An autopilot measures airspeed from two pressures: that of the oncoming air and that of the undisturbed air beside it. This part picks up both ahead of the aircraft's round nose.

Requirements:
- It is bonded into an 8.2 mm bore, 15 mm deep, in the nose's tip.
- A 3 mm tube carries the front pressure through the part and on into the nose. It must be held and sealed near the front.
- The side pressure must leave at the part's rear end, round that tube, into a chamber in the nose.
- Side openings: at least 45 mm ahead of the nose, and even all round, so that a slight sideslip cancels out.
- It may stand out by 95 mm at most.
- A knock of 50 N sideways at the tip must not bend it.
- Rain and dust; up to 50 m/s.
- 40 a year.

Both pressures share one slim body of 8 mm stainless bar, turned and drilled from both ends. It is 98 mm long, so 83 mm stands out of the nose.

The front has a 3.1 mm bore that seats the tube with glue. From the rear a 6 mm bore runs 69 mm deep and leaves a ring of 21 mm² round the tube for the side pressure. Four 1 mm holes, a quarter turn apart, open into it. They lie 32 mm behind the tip, four diameters, where the flow has settled again, and 51 mm ahead of the nose.

A cone 6 mm long narrows the tip to 5.6 mm.

The thin 1 mm wall matters at the nose, where a knock bends most: 50 N × 83 mm / 34.4 mm³ = 121 MPa, below the steel's yield of about 215.

The part in CadQuery (millimetres):

```python
"""Probe. Pitot and static: the pitot tube is bonded into its nose, and the static holes open into the room round that tube."""

import cadquery as cq

PROBE_D = 8
PROBE_LENGTH = 98
PROBE_CONE = 6
STATIC_BORE = (6, 69)
STATIC_HOLE = (1, 32)
AIR_TUBE = (3, 0.5)

PITOT_BORE = AIR_TUBE[0] + 0.1


def turned(profile):
    """A round piece about z from its outline, given as diameter and z."""
    return (
        cq.Workplane("XZ")
        .polyline([(d / 2, z) for d, z in profile])
        .close()
        .revolve(360, (0, 0), (0, 1))
    )


d, depth = STATIC_BORE
probe = turned([
    (0, 0),
    (PROBE_D, 0),
    (PROBE_D, PROBE_LENGTH - PROBE_CONE),
    (PROBE_D - 2 * 1.2, PROBE_LENGTH),
    (0, PROBE_LENGTH),
])
probe = probe.cut(cq.Workplane("XY").circle(PITOT_BORE / 2).extrude(PROBE_LENGTH))
probe = probe.cut(turned([(0, 0), (d, 0), (d, depth), (0, depth + 0.3 * d)]))
for plane in ("XZ", "YZ"):
    static_holes = (
        cq.Workplane(plane)
        .center(0, PROBE_LENGTH - STATIC_HOLE[1])
        .circle(STATIC_HOLE[0] / 2)
        .extrude(PROBE_D, both=True)
    )
    probe = probe.cut(static_holes)

result = probe
```
